Under the deck of a tube furnace, a removable plate closes each of three service openings and carries a fan that blows up through it. From the opening's centre: the hole in the deck is 200 × 140 mm, with M5 nuts in the deck at 220 × 160 mm, and frame tubes stand 152 mm or more away lengthwise. The fan hangs below, weighs 0.6 kg with its guard, and has a 120 mm square frame, M4 screws at 105 mm centres, a 115 mm bore and a 64 mm hub; its blades start 8 mm under its outlet face. It moves about 80 m³/h, its blades must be out of a finger's reach from above, and plate and fan need an earth point. Yearly need: 120.

The plate can be its own finger guard, which saves a separate grille on top. Three ring slots, each 7.5 mm wide, are cut over the fan's bore, and two crossed spokes 4 mm wide hold the rings. The middle is left solid, since the hub blocks it anyway. About 58 cm² stays open, so 80 m³/h passes at 3.8 m/s.

As drawn, the slots are too wide to guard the blades. For a slot over 6 and up to 8 mm wide, ISO 13857 asks 20 mm to the blades, and here there are 10: 2 mm of plate and 8 mm of fan. Before the plate is made, the slots must be narrowed to 6 mm, at a pitch of 8 mm; for that width 10 mm is just enough. About 50 cm² then stays open, and the air passes at 4.5 m/s.

The outline is 240 × 180 mm. It laps the deck by 20 mm all round, with the four 5.5 mm screw holes in the middle of the lap. Four 5.4 mm holes take pressed-in M4 nuts for the fan, so the fan can be screwed on from one side. A 5 mm hole at one end takes the earth stud.

I choose 2 mm galvanised sheet, laser cut and left flat. It needs no paint, so the earth stud meets bare metal.

The model, in CadQuery:

```python
"""Fan hatch."""

import cadquery as cq

PLATE = 2
CLEAR = {3: 3.4, 4: 4.5, 5: 5.5, 6: 6.6, 8: 9}
CLINCH_HOLE = {4: 5.4, 5: 6.4, 6: 8.7}
EARTH_STUD = 5
HATCH_L = 240
HATCH_W = 180
HATCH_LAP = 20
HATCH_EARTH = (90, 20)
HATCH_SCREWS = (HATCH_L - HATCH_LAP, HATCH_W - HATCH_LAP)
FAN = 120
FAN_HOLES = 105
FAN_BORE = 115
FAN_SLOTS, FAN_SLOT, FAN_SLOT_PITCH, FAN_SPOKE = 3, 7.5, 10, 4

hatch = (
    cq.Workplane("XY")
    .box(HATCH_L, HATCH_W, PLATE, centered=(True, True, False))
    .edges("|Z")
    .fillet(5)
)

spoke = cq.Workplane("XY").rect(FAN, FAN_SPOKE).extrude(PLATE)
spokes = spoke.rotate((0, 0, 0), (0, 0, 1), 45).union(
    spoke.rotate((0, 0, 0), (0, 0, 1), -45)
)

for k in range(FAN_SLOTS):  # ring slots over the fan's outlet, still to be narrowed to 6 at a pitch of 8
    radius = FAN_BORE / 2 - k * FAN_SLOT_PITCH
    ring = cq.Workplane("XY").circle(radius).circle(radius - FAN_SLOT).extrude(PLATE)
    hatch = hatch.cut(ring.cut(spokes))

hatch = (
    hatch.faces(">Z")
    .workplane(origin=(0, 0, 0))
    .rarray(*HATCH_SCREWS, 2, 2)
    .hole(CLEAR[5])
    .faces(">Z")
    .workplane(origin=(0, 0, 0))
    .rarray(FAN_HOLES, FAN_HOLES, 2, 2)
    .hole(CLINCH_HOLE[4])
    .faces(">Z")
    .workplane(origin=(0, 0, 0))
    .pushPoints([HATCH_EARTH])
    .hole(EARTH_STUD)
)

result = hatch
```
